While a dicing saw cuts a wafer, one jet of deionised water has to wet the blade's edge and the cut from the right. Please design its nozzle; we need 150 a year, one per machine.

All positions are from the blade's centre, seen from the front, and lie in the blade's plane.

- **Supply:** a vertical hole in the blade guard, 35 mm to the right. It is 4.1 mm wide from its mouth, 8 mm up, to 18 mm up, where it narrows to 3 mm.
- **Blade:** 55.56 mm across, turning clockwise. It is drawn off forward at a change, with the nozzle left in place.
- **Wafer:** its top is 27 mm below the centre during a cut. The blade is in the wafer for 6 mm to each side.
- **Microscope:** begins 43 mm to the right.

Flow is set between 0.5 and 3 L/min. Supply pressure is at most 4 bar, which also acts on a blocked nozzle. Silicon slurry splashes the outside.

A single bent tube does this job, with no joint near the blade. I use stainless 304, 4 mm outside and 2.4 mm inside, because it stands constantly in water.

The tube drops from the guard and turns 70 degrees toward the blade, so the jet points 20 degrees below level. It meets the rim about 7 mm from the mouth, where the blade is moving down and carries water into the cut. The rest lands about 2 mm right of the blade's lowest point, within the length being cut.

The mouth stays 1.5 mm outside the rim, so a blade slides off past it, and the tube clears the wafer by about 6 mm. The bend's 10 mm radius is 2.5 tube diameters, which this 0.8 mm wall takes without kinking.

At 3 L/min the water leaves at 50,000 mm³/s / 4.5 mm² = 11 m/s, which takes about 0.6 bar, and losses in the tube roughly as much again.

The top 10 mm is bonded into the guard. If the nozzle blocks, 0.4 MPa × 13.2 mm² = 5.3 N pushes on it, little for that length of bond.

CAD program (build123d, mm):

```python
"""Shower nozzle. Aims at the blade's edge where it enters the cut.
The origin is the middle of the tube's top end, 35 to the right of the blade's centre and 18 above it; x points right and z up"""

import math
from build123d import *

CUT = Mode.SUBTRACT
NOZZLE_D = 4
NOZZLE_WALL = 0.8
NOZZLE_BEND = 10
SHOWER_L = (33, 11)
SHOWER_TURN = 70


def polar(r, angle, y=0):
    """An offset of length r in the blade's plane, at an angle from +x toward +z."""
    return r * math.cos(math.radians(angle)), y, r * math.sin(math.radians(angle))


def bent_rod(points, radius, d, bore=0):
    spots = [Vector(p) for p in points]
    with BuildLine() as path:
        start = spots[0]
        for before, corner, after in zip(spots, spots[1:], spots[2:]):
            come, go = (corner - before).normalized(), (after - corner).normalized()
            setback = radius * math.tan(math.radians(come.get_angle(go)) / 2)
            Line(start, corner - come * setback)
            start = corner + go * setback
            TangentArc(corner - come * setback, start, tangent=come)
        Line(start, spots[-1])
    with BuildSketch(Plane(spots[0], z_dir=spots[1] - spots[0])) as section:
        Circle(d / 2)
        if bore:
            Circle(bore / 2, mode=CUT)
    sweep(section.sketch, path.wire())


knee = Vector(0, 0, -SHOWER_L[0])
with BuildPart() as part:
    bent_rod([(0, 0, 0), knee, knee + Vector(polar(SHOWER_L[1], -90 - SHOWER_TURN))], NOZZLE_BEND, NOZZLE_D, NOZZLE_D - 2 * NOZZLE_WALL)

result = part.part
```
